Four uprights join the floor plate of a mobile robot to the deck above it and carry an equipment shelf between them. Datum: centre of the upright's foot; x across the robot, y along it, z up.

- Floor plate, 6.35 mm thick, below z = 0; countersunk M5 clearance holes at y = ±10.
- Deck, 4.76 mm thick, its underside at z = 311.65; M5 clearance holes at y = ±10.
- A 20 × 20 mm cross rail butts against one x face, its axis at y = 10, z = 165.9. It has an M5 thread in its end.
- The shelf surrounds the upright at z = 176 to 181 with an opening at least 22 mm in x and 42 mm in y.
- Load on each: 50 N down, and 130 N along y at the deck when someone pushes the robot's mast.
- Dry interior, 10 to 30 °C.
- 400 a year.

The screws at both ends lie 20 mm apart along y, and the sideways load acts along y too. A stock 20 × 40 mm slotted profile in 6063-T6 fits both: its two cores lie on the screw lines, and its deep side faces the load. It passes the shelf's opening with at least 1 mm all round. At 400 a year, sawing stock needs no die.

With both ends held, the end moment is 130 × 312 / 2 = 20 N m. The far screw sits 30 mm from the heel, so it pulls about 680 N, or 48 MPa in an M5. The cores are tapped 16 mm deep, which lets an M5 × 20 reach 13.6 mm past the floor plate.

The length is the full 311.65 mm between the plates, so both ends are sawn square. One 5.5 mm hole crosses the profile at y = 10, z = 165.9, for a screw into the end of the cross rail.

The model, in CadQuery:

```python
"""Post."""

import cadquery as cq

SIDES = (-1, 1)
FLOOR_T = 6.35
PLATE_T = 4.76
CLEAR = {3: 3.4, 4: 4.5, 5: 5.5, 6: 6.6, 8: 9, 10: 10.5, 12: 13}
FLOOR_Z = 111
FLOOR_TOP = FLOOR_Z + FLOOR_T
SHELF_TOP = 298
SHELF_Z = SHELF_TOP - PLATE_T
DECK_Z = 429
MODULE = 20
CORE_D = 4.2
CORE_THREAD = 16
SLOT = [(3.1, 0), (3.1, 1.8), (5.5, 1.8), (5.5, 3.4), (2.9, 6)]  # half of a 6 mm T-slot: across, deep
POST_VOID = [(8, 2.7), (6, 2.7), (2.7, 6)]
POST_L, RAIL_Z = DECK_Z - FLOOR_TOP, SHELF_Z - MODULE / 2


def slot_section(cells, length):
    """A 20 x 20 or 20 x 40 profile with 6 mm slots and M5 cores."""
    cores = [(0, (k - (cells - 1) / 2) * MODULE) for k in range(cells)]
    body = (
        cq.Workplane("XY")
        .rect(MODULE, cells * MODULE)
        .extrude(length)
        .edges("|Z")
        .fillet(1.5)
    )

    slot = cq.Workplane("XY").polyline(SLOT + [(-x, y) for x, y in SLOT[::-1]]).close().extrude(length)
    mouths = [(s * MODULE / 2, y, s * 90) for _, y in cores for s in SIDES]
    mouths += [(0, -cells * MODULE / 2, 0), (0, cells * MODULE / 2, 180)]
    for x, y, angle in mouths:
        body = body.cut(slot.rotate((0, 0, 0), (0, 0, 1), angle).translate((x, y, 0)))

    if cells == 2:
        upper = POST_VOID + [(-x, y) for x, y in POST_VOID[::-1]]
        void = cq.Workplane("XY").polyline(upper + [(-x, -y) for x, y in upper]).close().extrude(length)
        body = body.cut(void)

    return body.cut(cq.Workplane("XY").pushPoints(cores).circle(CORE_D / 2).extrude(length))


POST_ENDS = [(0, s * MODULE / 2) for s in SIDES]
POST_CROSS_HOLE = (-MODULE / 2, MODULE / 2, RAIL_Z - FLOOR_TOP)


def make_post():
    bottom = cq.Workplane("XY").pushPoints(POST_ENDS).circle(5 / 2).extrude(CORE_THREAD)
    top = bottom.translate((0, 0, POST_L - CORE_THREAD))
    cross = cq.Workplane("YZ", origin=POST_CROSS_HOLE).circle(CLEAR[5] / 2).extrude(MODULE)
    return slot_section(2, POST_L).cut(bottom).cut(top).cut(cross)


result = make_post()
```
